Design the thumb lever of an over-centre latch on a glass jar. Its pivot axis is the datum, with the latch shut.

It turns in two fixed eyes of 3 mm bore, 5.75 to 11.25 mm from the centre plane. Their wire leaves on the jar side, 10 mm from that plane, and stops the lever 6.7 mm below the pivot. The lever carries a catch loop on two inward-pointing 2.5 mm pins, 5.4 mm towards the jar and 10.4 mm below the pivot. The loop's legs leave 12.95 mm free each side.

At rest the loop pulls straight up with 110 N, and with 170 N at dead centre. A thumb must open the latch with under 30 N, and may push with 40 N. Keep clear of the glass shoulder, which can reach 9 mm outboard of the pivot at 29.5 mm below it, and 13.5 mm at 36.5 mm. Dishwasher use; 200,000 a year.

One wire can be pins, crank and handle at once, so I bend the lever from a single length of 2.5 mm cold-drawn 304 stainless.

The ends turn inward as pins and spring into the fixed eyes. From there a shank on each side goes down to a coil of 3 mm bore for the loop's pin, 11.7 mm from the pivot. The turns step 3 mm sideways so that the wire clears itself. The coils stay 0.2 mm inside the loop's legs, and shut they stop under the eyes' wire.

From the coils two arms run 30 mm outward and down, 54° below level, which keeps them off the shoulder. The finger end is then 36.5 mm from the pivot, and opening starts at 110 × 5.4 / 36.5 = 16 N. A 40 N push bends each arm at its coil with 20 × 30 / 1.53 = 390 MPa, well under the yield of 1,100. The finger end has 6 mm corners, to be kind to the thumb.

The part in OpenSCAD (millimetres):

```openscad
// Lever.

$fn = 96;

WIRE = 2.5;
END_CHAMFER = 0.3;
BEND_R = 2.75;
BOW_R = 6;
COIL_STEP = 3;  // sideways, where a coil's legs cross
SHANK_L = 11.6;
SHANK_ANGLE = 258;
ARM_L = 30;
ARM_ANGLE = 306;
LEVER_Y = 11.5;
LEVER_END_Y = 4;

eps = 0.01;      // overlap of neighbouring lengths of wire
eps_angle = 0.2; // the same, between two arcs

// A step at an angle in the front view, and y towards the back.
function polar(length, angle, y = 0) = [length * cos(angle), y, length * sin(angle)];

CRANK = polar(SHANK_L, SHANK_ANGLE) + polar(BEND_R, SHANK_ANGLE - 90);  // from the lever's pins to its coils

// Straight wire along z.
module rod(length) {
    translate([0, 0, -eps])
        cylinder(d = WIRE, h = length + 2 * eps);
}

// Wire bent about z, counterclockwise from an angle.
module bend(r, from, angle) {
    rotate(from)
        rotate_extrude(angle = angle)
            translate([r, 0])
                circle(d = WIRE);
}

// The pin along z, with its chamfered end at the origin.
module pin(length) {
    r = WIRE / 2;
    rotate_extrude()
        polygon([
            [0, 0],
            [r - END_CHAMFER, 0],
            [r, END_CHAMFER],
            [r, length + eps],
            [0, length + eps]
        ]);
}

// Pin and shank, with x along the shank.
module pin_and_shank() {
    translate([0, -LEVER_END_Y, 0])
        rotate([90, 0, 0])
            pin(LEVER_Y - BEND_R - LEVER_END_Y);
    translate([BEND_R, BEND_R - LEVER_Y, 0])
        bend(BEND_R, 180, 90);
    translate([BEND_R, -LEVER_Y, 0])
        rotate([0, 90, 0])
            rod(SHANK_L - BEND_R);
}

// The coil that carries the catch loop, with x along the arm.
module coil() {
    // from the shank to the crossing
    translate([0, -LEVER_Y, 0])
        rotate([90, 0, 0])
            bend(BEND_R, -90 - eps_angle, 180 + SHANK_ANGLE - ARM_ANGLE + eps_angle);
    // from the crossing to the arm, sloping sideways
    translate([0, COIL_STEP / 2 - LEVER_Y, 0])
        rotate([atan2(2 * BEND_R, COIL_STEP), 0, 0])
            bend(norm([2 * BEND_R, COIL_STEP]) / 2, 90, 180);
}

// Arm and finger end, with x along the arm.
module arm_and_finger() {
    arm_y = COIL_STEP - LEVER_Y;
    translate([0, 0, BEND_R]) {
        translate([0, arm_y, 0])
            rotate([0, 90, 0])
                rod(ARM_L - BOW_R);
        translate([ARM_L - BOW_R, arm_y + BOW_R, 0])
            bend(BOW_R, 270, 90);
        translate([ARM_L, arm_y + BOW_R, 0])
            rotate([-90, 0, 0])
                rod(-arm_y - BOW_R);
    }
}

// One half of the lever, from the pin's end to the middle of the finger end.
module half_lever() {
    rotate([0, -SHANK_ANGLE, 0])
        pin_and_shank();
    translate(CRANK)
        rotate([0, -ARM_ANGLE, 0]) {
            coil();
            arm_and_finger();
        }
}

union() {
    half_lever();
    mirror([0, 1, 0])
        half_lever();
}
```
